If a program overruns, a lug under the robot's turret must be stopped at the back of the base, from either direction. Design the fixed stop; 300 a year.

Datum: the base axis, with z = 0 on the floor of a pocket in the aluminium base, behind the axis. The pocket is 56.2 mm long across the arm and about 3 deep, with 4.5 mm corners in front. It runs from 99.8 mm behind the axis to the base's rear face at 121, where it is open, and has M6 threads 110 mm behind the axis at y = ±20.

The lug is 14 mm wide, reaches radius 110 and passes between z = 18 and 35. On each side it should meet a polyurethane pad, 10 wide, 18 high and 11 thick, glued on, with its outer face 15 mm from the middle. At its limit one pad is estimated to pass on 7.3 kN. The pads are wear parts. The stop itself must survive.

A hit of 7.3 kN on a piece this small calls for steel, so I mill the post from C45 in one piece and blacken it.

The foot is 20 × 56 × 17 mm. It fits the pocket lengthwise with 0.1 mm to spare at each end, so friction under the two M6 screws and the pocket's end share the sideways blow. The screws' heads are sunk, with 9 mm of steel under them, because the lug passes 1 mm above the foot.

The pads' position fixes the blade at 8 mm thick. With the force 9 mm above the foot, a plain blade 20 mm deep would bend at 7,300 × 9 / (20 × 8² / 6) = 308 MPa, close to yield. A wall behind it, 7 mm thick and 28 wide, makes the section a T, which as a whole sees only about 69 MPa. The blade ahead of the wall sees more, since the pad pushes there: with the force in the pad's middle, 5 mm from where the radii begin, and no help from the foot, it bends at 7,300 × 5 / (18 × 8² / 6) = 190 MPa, still well under yield. The wall starts at radius 113, outside the lug's path. Blade and wall meet in 3 mm radii.

The part in CadQuery (millimetres):

```python
"""Stop post. Its foot is let into the base, which takes the blow; the blade has a pad on each side, which the flank of the turntable's lug meets over its width.
x = 0 is the foot's middle, 110 mm behind the base axis, and x grows away from that axis; z = 0 is the pocket's floor."""

import cadquery as cq

STOP_FOOT = (20, 56, 17)
STOP_PITCH = 40
STOP_GRIP = 9
STOP_BLADE, STOP_BACK, STOP_BLEND, STOP_PAD = 8, (7, 28), 3, (10, 18, 11)  # its blade, the wall behind that, and a pad's width, height and thickness
CLEAR = {3: 3.4, 4: 4.5, 5: 5.5, 6: 6.6, 8: 9}

STOP_SCREWS = [(0, -STOP_PITCH / 2), (0, STOP_PITCH / 2)]


def stop_foot():
    return (
        cq.Workplane("XY")
        .box(*STOP_FOOT, centered=(True, True, False))
        .edges("|Z")
        .fillet(5)
        .faces(">Z")
        .workplane(origin=(0, 0, STOP_FOOT[2]))
        .pushPoints(STOP_SCREWS)
        .cboreHole(CLEAR[6], 11, STOP_FOOT[2] - STOP_GRIP)
    )


def stop_blade():
    """A T: the wall behind the blade takes its bending."""
    rear = STOP_FOOT[0] / 2
    half = [(-rear, STOP_BLADE / 2), (rear - STOP_BACK[0], STOP_BLADE / 2), (rear - STOP_BACK[0], STOP_BACK[1] / 2), (rear, STOP_BACK[1] / 2)]
    return (
        cq.Workplane("XY", origin=(0, 0, STOP_FOOT[2]))
        .polyline([(x, -y) for x, y in half] + half[::-1])
        .close()
        .extrude(STOP_PAD[1])
        .edges("|Z")
        .filter(lambda e: e.Center().x > 0 and abs(e.Center().y) < STOP_BLADE)
        .fillet(STOP_BLEND)
    )


result = stop_foot().union(stop_blade())
```
